- Joins an outer rotor's steel ring to the motor shaft; turns at up to 1,776 rpm with 2.9 N m at peak.
- Heights run back from the ring's rear edge; minus is inside the motor.
- Ring: 78 mm outside, 76.0 mm bore, free of magnets from -2 to 0.
- Hub bearing: 8 mm bore, 3.5 wide, from -4.5 to -1; inner ring 9 mm outside. The plate must rest against its rear face.
- Shaft: twelve teeth of module 0.4, pressure angle 20 degrees, profile shift +0.5, cut down to 5 mm outside, ending at 1.9.
- A disc magnet, 6 mm across and 2.5 thick, sits on the axis with its rear face at 4.5, for a sensor.
- Fixed parts: stator teeth to radius 36, up to -2.3; coils to radius 35, up to -1; bearings near the middle, up to -0.5.
- The coils need cooling air, and the wearer carries the weight. 1,000 a year.

The plate holds ring, bearing and shaft true to each other, so spigot, journal and pilot are turned in one chucking, from 7075-T6 for low mass. The spigot is 76.08 mm, pressed into the ring over 2 mm and bonded there, as aluminium shrinks more than steel in the cold. Its first millimetre is bored to 73 mm, clear of the stator teeth by 0.5 mm; the rest is 71.2 mm, outside the coils.

Eight windows let air through to the coils and leave spokes 4 mm wide and 2 mm thick. If each spoke took its share of 2.9 N m as a cantilever, it would bend at about 52 MPa.

The hub runs inward as the bearing's journal. It is turned to 7.985 mm, because it swells when the shaft is pressed in, and a 9 mm shoulder rests on the inner ring alone. A broached toothed bore grips the shaft over about 6 mm. Behind, a low cone, 2 mm high, gives the magnet's pocket its wall, and the magnet stands 0.5 mm proud.

The model, in CadQuery:

```python
"""Rotor plate. z = 0 is the spigot's front end, 2 mm inside the ring's rear edge, and z runs back. The sun is the toothed shaft."""

import math
import cadquery as cq

SMALL_BORE = 5
REAR_BORE = 8
REAR_W = 3.5
REAR_INNER_D = 9
SENSE_D, SENSE_T, SENSE_PROUD = 6, 2.5, 0.5  # encoder magnet
EDGE = 0.2
LEAD_IN = 0.3
GLUE = 0.04  # play of bonded seats, on the diameter
MODULE, PRESSURE_ANGLE = 0.4, 20
SUN_TEETH = 12
SUN_SHIFT = 0.5
BACKLASH = 0.015  # off the thickness of the shaft's teeth, which the bore copies
ROTOR_D = 78
ROTOR_BORE = 76
SPIGOT_H, SPIGOT_PRESS, PLATE_T, RIM_CHAMFER = 2, 0.08, 2, 0.5
SPOKES, SPOKE_W, WINDOW_D, WINDOW_FILLET = 8, 4, 71.2, 2
SPIGOT_BORE, SPIGOT_RELIEF = 73, 1  # clears the tips of the stator's teeth
HUB_D, HUB_TOP_D, HUB_H = 16, 11.5, 2
BOSS_H, SPLINE_PRESS = 1, 0.02
JOURNAL_D = REAR_BORE - 0.015  # it swells by as much when the sun is pressed in
JOURNAL_TO = SPIGOT_H - BOSS_H
JOURNAL_FROM = JOURNAL_TO - REAR_W
PLATE_TOP = SPIGOT_H + PLATE_T
SENSE_FLOOR = PLATE_TOP + HUB_H + SENSE_PROUD - SENSE_T


def polar(r, angle):
    return r * math.cos(math.radians(angle)), r * math.sin(math.radians(angle))


def root_d(teeth, shift):
    return MODULE * (teeth - 2.5 + 2 * shift)


def half_tooth(teeth, shift, thinned, r):
    """Half the angle that an involute tooth spans at radius r."""
    alpha = math.radians(PRESSURE_ANGLE)
    at = math.acos(min(MODULE * teeth / 2 * math.cos(alpha) / r, 1))
    pitch_half = (math.pi / 2 + 2 * shift * math.tan(alpha) - thinned / MODULE) / teeth
    return math.degrees(pitch_half + math.tan(alpha) - alpha - math.tan(at) + at)


def toothed(workplane, teeth, shift, thinned, low_d, tip_d, floor_d, first=0):
    """Section of a spur gear: involute flanks from low_d to tip_d, and gaps that round off to floor_d."""
    radii = [(low_d + (tip_d - low_d) * f) / 2 for f in (0, 0.4, 1)]
    flank = [(r, half_tooth(teeth, shift, thinned, r)) for r in radii]
    pitch = 360 / teeth
    section = workplane.moveTo(*polar(radii[0], first - flank[0][1]))
    for a in (first + k * pitch for k in range(teeth)):
        rise, fall = ([polar(r, a + side * half) for r, half in flank] for side in (-1, 1))
        section = (
            section.threePointArc(rise[1], rise[2])
            .threePointArc(polar(tip_d / 2, a), fall[2])
            .threePointArc(fall[1], fall[0])
            .threePointArc(polar(floor_d / 2, a + pitch / 2), polar(radii[0], a + pitch - flank[0][1]))
        )
    return section.close()


def sun_section(workplane, tip_d):
    floor = root_d(SUN_TEETH, SUN_SHIFT)
    return toothed(workplane, SUN_TEETH, SUN_SHIFT, BACKLASH, floor + 0.8 * MODULE, tip_d, floor, 180 / SUN_TEETH)


def window_cutter():
    """The window on the +x side of the rotor plate."""
    half = 180 / SPOKES
    apex = SPOKE_W / 2 / math.sin(math.radians(half))
    corner = half - math.degrees(math.asin(SPOKE_W / WINDOW_D))
    return (
        cq.Workplane("XY", origin=(0, 0, SPIGOT_H))
        .moveTo(apex, 0)
        .lineTo(*polar(WINDOW_D / 2, -corner))
        .threePointArc((WINDOW_D / 2, 0), polar(WINDOW_D / 2, corner))
        .close()
        .extrude(PLATE_T)
        .edges("|Z")
        .fillet(WINDOW_FILLET)
    )


top = PLATE_TOP + HUB_H
spigot_r = (ROTOR_BORE + SPIGOT_PRESS) / 2
sense_r = (SENSE_D + GLUE) / 2
profile = [
    (0, JOURNAL_FROM),
    (JOURNAL_D / 2 - LEAD_IN, JOURNAL_FROM),  # runs in the rear bearing and grips the sun over 6 mm
    (JOURNAL_D / 2, JOURNAL_FROM + LEAD_IN),
    (JOURNAL_D / 2, JOURNAL_TO),
    (REAR_INNER_D / 2, JOURNAL_TO),
    (REAR_INNER_D / 2, SPIGOT_H),
    (WINDOW_D / 2, SPIGOT_H),
    (WINDOW_D / 2, SPIGOT_RELIEF),
    (SPIGOT_BORE / 2, SPIGOT_RELIEF),
    (SPIGOT_BORE / 2, 0),
    (spigot_r - LEAD_IN, 0),
    (spigot_r, LEAD_IN),
    (spigot_r, SPIGOT_H),
    (ROTOR_D / 2, SPIGOT_H),
    (ROTOR_D / 2, PLATE_TOP - RIM_CHAMFER),
    (ROTOR_D / 2 - RIM_CHAMFER, PLATE_TOP),
    (HUB_D / 2, PLATE_TOP),
    (HUB_TOP_D / 2, top),
    (sense_r + EDGE, top),
    (sense_r, top - EDGE),
    (sense_r, SENSE_FLOOR),
    (0, SENSE_FLOOR),
]
plate = cq.Workplane("XZ").polyline(profile).close().revolve(360, (0, 0), (0, 1))

window = window_cutter()
for k in range(SPOKES):
    plate = plate.cut(window.rotate((0, 0, 0), (0, 0, 1), (k + 0.5) * 360 / SPOKES), clean=False)

# the windows' upper edges; the other edges at that height are full circles
plate = (
    plate.edges(cq.selectors.BoxSelector((-ROTOR_D, -ROTOR_D, PLATE_TOP - 0.01), (ROTOR_D, ROTOR_D, PLATE_TOP + 0.01)))
    .filter(lambda e: not e.IsClosed())
    .chamfer(EDGE)
)

spline = sun_section(cq.Workplane("XY", origin=(0, 0, -SENSE_FLOOR)), SMALL_BORE - SPLINE_PRESS).extrude(2 * SENSE_FLOOR)
result = plate.cut(spline, clean=False)
```
